Tank for 1 litre of hydrogen peroxide solution in the head of a mobile robot. Nine wicks draw from it, and a fan blows upward beneath it.

Heights are from the deck it stands on.
- Deck: a 112 mm fan opening in the middle; four rubber feet 12 mm high at 100 mm radius; two pins 10 mm across and 21 mm high at 75 mm radius, at the front and at the left, which stop it turning.
- Wicks: 8 mm, every 40 degrees, the first at 20 degrees from the front, leaning outward by 26 degrees as they rise. They pass 112 mm radius at 48 mm height and end at 97 mm radius, 17.4 mm high.
- Level probe: upright, 8 mm, 62 mm behind the axis; its tip is about 17 mm high.
- Filler: a spout 24 mm across on the axis, with a shoulder at 109.5 mm; a 6 mm foam gasket under it is squeezed to 4 mm.
- Wicks and probe pass rubber seals that need 12 mm holes.
- Cables rise at 146 mm radius.
- 200 a year.

The wicks should drink the last of the liquid, so the tank is wide and shallow, with a flat floor close under their tips. At 134 mm outside radius it clears the cables, and one litre stands only about 19 mm deep, below all the holes. The wicks don't reach the last of it, though: their tips end about 2 mm above the floor, which leaves π x 131² x 2 = 108,000 mm³, or 0.1 litre. So the first filling is 1.1 litres and each later one 1 litre, and a whole litre is used every time; the 1.1 litres stand about 21 mm deep, still below the holes.

A closed hollow shape with a neck suits rotational moulding, and 200 a year suits its simple moulds. HDPE stands peroxide well. Walls are 3 mm.

The shoulder slopes at 26.6 degrees, almost square to the wicks, so their round seals sit flat in plain 12 mm holes. The probe's hole is in the flatter top further in.

The neck rises to 105.5 mm, where the gasket closes on it, and its 25 mm mouth takes the spout. Two dimples in the floor drop over the pins, tapered so that they find them. They are 12 mm wide at the floor and 11.4 mm at the end, which leaves about 1.6 mm of play on a pin. Rotational mouldings stray by about 1%, or 1.1 mm over the 106 mm between the pins; dimples 1 mm narrower would leave only 0.6 mm, and might not drop over both. The feet keep 12 mm open under the floor, which gives the fan π x 112 x 12 = 4,200 mm² to blow out through.

CAD program (CadQuery, mm):

```python
"""Reservoir. z = 0 is the ground under the robot, and the deck lies at z = 1244.5; the front is toward -y and the left toward +x."""

import math
import cadquery as cq

LID_FOOT = (187, 1321)
LID_CREST = (80, 1374)
PAD_BEARINGS = range(20, 360, 40)
PAD_R = 138
WICK_HOLE = 12
WICK_ENTRY = 59.3
TRAY_POST_R = 75
TANK_Z = 1256.5
TANK_TOP = 1350
TANK_R = 134
TANK_WALL = 3
TANK_MOUTH = 25
TANK = ((0, TANK_Z), (TANK_R, TANK_Z), (TANK_R, 1281), (98, 1299), (27, 1301), (25, TANK_TOP), (0, TANK_TOP)), (8, 8, 20, 6, 7)
TANK_PIN_D, TANK_PIN_H = 10, 9  # two pins clock the reservoir by dimples in its floor
DIMPLE = ((0, TANK_Z - 8), (20, TANK_Z - 8), (20, TANK_Z), (TANK_PIN_D / 2 + 1, TANK_Z), (TANK_PIN_D / 2 + 0.7, TANK_Z + TANK_PIN_H + 2), (0, TANK_Z + TANK_PIN_H + 2)), (0, 0, 4, 3)  # with play for a moulding that strays by 1%
PROBE_R = 62
PROBE_Z = 1300

LID_SLOPE = math.degrees(math.atan((LID_CREST[1] - LID_FOOT[1]) / (LID_FOOT[0] - LID_CREST[0])))
PAD_Z = LID_FOOT[1] + (LID_FOOT[0] - PAD_R) * math.tan(math.radians(LID_SLOPE))
PADS = [cq.Location((0, 0, 0), (0, 0, 1), a) * cq.Location((0, -PAD_R, PAD_Z), (1, 0, 0), LID_SLOPE) for a in PAD_BEARINGS]
TANK_PORTS = [*(pad * cq.Location((0, 0, -WICK_ENTRY)) for pad in PADS), cq.Location((0, PROBE_R, PROBE_Z))]
TRAY_POSTS = [(0, -TRAY_POST_R), (TRAY_POST_R, 0)]


def inset(points, radii, by):
    """A line of corners and radii, moved to its left by a wall."""
    corners = [cq.Vector(*p) for p in points]
    ways = [(b - a).normalized() for a, b in zip(corners, corners[1:])]
    normals = [cq.Vector(-w.y, w.x) for w in ways]
    shifts = [normals[0], *((m + n) * (1 / (1 + m.dot(n))) for m, n in zip(normals, normals[1:])), normals[-1]]
    turns = [math.copysign(1, a.cross(b).z) for a, b in zip(ways, ways[1:])]
    return [c + s * by for c, s in zip(corners, shifts)], [r and r - t * by for r, t in zip(radii, turns)]


def skin(shape, by=0):
    """A round body, or the same body moved inward by a wall."""
    corners, radii = inset(*shape, by)
    section = cq.Workplane("XZ").moveTo(corners[0].x, corners[0].y)
    for a, b, c, r in zip(corners, corners[1:], corners[2:], radii):
        if not r:
            section = section.lineTo(b.x, b.y)
            continue
        u, v = (a - b).normalized(), (c - b).normalized()
        half = u.getAngle(v) / 2
        start = b + u * (r / math.tan(half))
        middle = b + (u + v).normalized() * (r / math.sin(half) - r)
        end = b + v * (r / math.tan(half))
        section = section.lineTo(start.x, start.y).threePointArc((middle.x, middle.y), (end.x, end.y))
    return section.lineTo(corners[-1].x, corners[-1].y).close().revolve(360, (0, 0, 0), (0, 1, 0))


def tank_body(by=0):
    body = skin(TANK, by)
    dimple = skin(DIMPLE, -by)
    for x, y in TRAY_POSTS:
        body = body.cut(dimple.translate((x, y, 0)))
    return body


def make_reservoir():
    body = tank_body().cut(tank_body(TANK_WALL))
    body = body.cut(cq.Workplane("XY", origin=(0, 0, TANK_TOP)).circle(TANK_MOUTH / 2).extrude(-5))
    for port in TANK_PORTS:
        body = body.cut(cq.Workplane(cq.Plane(port)).workplane(offset=-6).circle(WICK_HOLE / 2).extrude(8))
    return body


result = make_reservoir()
```
